Each side cover of a hoist housing is held at four corners by a small bracket on its inside; with two covers that makes 480 brackets a year.

The cover is 1.5 mm aluminium sheet, and no fixing may show on its face. At each end of the housing stands a panel, square to the cover. An M5 screw comes through the panel from outside, 47.5 mm in from the cover's inner face. The fitter cannot reach behind it to hold a nut.

The cover is pushed on sideways, so its brackets slide in behind the panels, with about 0.5 mm of play there. The panel's folded edge runs 13 mm from the screw's axis, along the sliding direction. The cover weighs under 1 kg, but it gets knocked and is taken off for service. Bracket and cover are painted together.

An L from the cover's own sheet, 1.5 mm 5052 aluminium, is enough: laser cut, with one bend. Like metals spot weld well, and the spots leave the cover's face closed.

The short leg is 22 mm, which leaves 19 mm of flat beyond the bend for the weld. The long leg is 60 mm and lies along the panel. Its hole is 47.5 mm from the cover, with 12.5 mm of sheet beyond it. The hole is 6.4 mm, for a pressed-in M5 clinch nut, so the screw needs no hand behind it.

Width is 20 mm. That is 10 mm to each side of the screw and clears the panel's folded edge by 3 mm. Both corners of the free end are cut off by 3 mm, so that four brackets find their way in behind the panels at once.

The nut's seat is masked when the cover is painted.

The part in CadQuery (millimetres):

```python
"""Cover bracket. z = 0 faces an end panel; the short leg is spot welded to the cover."""

import cadquery as cq

COVER = 1.5
Y_COVER = 200
BRACKET, BRACKET_SCREW, BRACKET_TIP = (20, 60, 22), (151, 136), 3  # they slide in between the panels with 0.5 mm of play at each end
CLINCH_HOLE = 6.4


def folded_section(width, leg, sheet, bend):
    """Sheet that lies on z = 0, width across y, with a leg at +y folded up."""
    half, outer = width / 2, bend + sheet
    return (
        cq.Workplane("YZ")
        .moveTo(-half, 0)
        .lineTo(half - outer, 0)
        .tangentArcPoint((half, outer), relative=False)
        .lineTo(half, leg)
        .lineTo(half - sheet, leg)
        .lineTo(half - sheet, outer)
        .tangentArcPoint((half - outer, sheet), relative=False)
        .lineTo(-half, sheet)
        .close()
    )


BRACKET_NUT = BRACKET[1] / 2 - (Y_COVER - COVER - BRACKET_SCREW[0])

width, length, leg = BRACKET
bracket = (
    folded_section(length, leg, COVER, COVER)
    .extrude(width / 2, both=True)
    .edges("|Z")
    .edges("<Y")
    .chamfer(BRACKET_TIP)
    .faces("<Z")
    .workplane(origin=(0, BRACKET_NUT, 0))
    .hole(CLINCH_HOLE, COVER)
)

result = bracket
```
